A stepper motor hangs from a plate on four M3 screws, its face 29 mm from the plate. This part keeps that distance at the one screw that has the drive belt beneath it. The belt is 6 mm wide and centred 19 mm from the motor's face. At the end of the carriage's stroke its back passes 4.4 mm below the screw's axis, and it climbs toward the carriage at 4.4°. The screw is tightened to 0.6 N m, which clamps with about 1,000 N, and the part must not turn toward the belt meanwhile. Its share of the belt's pull is about 22 N sideways. Each product has one, so 500 are needed a year.

The clamp force wants a broad end face, but the belt leaves only 4.4 mm below the axis. A full 10 mm round would be rubbed. A round thin enough to clear the belt all along would lose seating area at both ends, so I keep 10 mm and relieve only the place over the belt.

The sleeve is turned from 6061-T6 bar, 29 mm long, with a 3.4 mm bore that centres it on the screw. With 0.3 mm chamfers each end keeps about 57 mm² of face, so 1,000 N presses with 18 MPa.

A flat is then milled 3 mm from the axis. It is 9 mm long, centred 19 mm from the motor's face, which leaves 1.5 mm beside each edge of the belt. At the flat's edge on the carriage side, where the belt is highest, 1 mm of room remains. From the flat to the far side is 8 mm, so an ordinary 8 mm spanner holds the part square while the screw is tightened.

The model, in CadQuery:

```python
"""Relieved spacer. The upper motor spacer on the rail's side, with its flat over the belt."""

import cadquery as cq

RAIL_W = 20
M3_CLEAR = 3.4
LEAD_IN = 0.3
SPACER_D = 10
MOTOR_SPACER_L = 29
RELIEF_W, RELIEF_AF = 9, 8  # along the spacer, and from the flat to the far side, for an 8 mm spanner


def spacer(length, bore):
    return (
        cq.Workplane("XY")
        .circle(SPACER_D / 2)
        .circle(bore / 2)
        .extrude(length)
        .edges("%CIRCLE")
        .chamfer(LEAD_IN)
    )


def make_motor_spacer():
    return spacer(MOTOR_SPACER_L, M3_CLEAR)  # the bore centres it on its M3 screw


PLATE_Y = RAIL_W / 2
MOTOR_Y = PLATE_Y - MOTOR_SPACER_L

plain = make_motor_spacer()
relief = (
    cq.Workplane("XY")
    .box(SPACER_D, SPACER_D, RELIEF_W, centered=(True, False, True))
    .translate((0, SPACER_D / 2 - RELIEF_AF - SPACER_D, -MOTOR_Y))
)

result = plain.cut(relief)
```
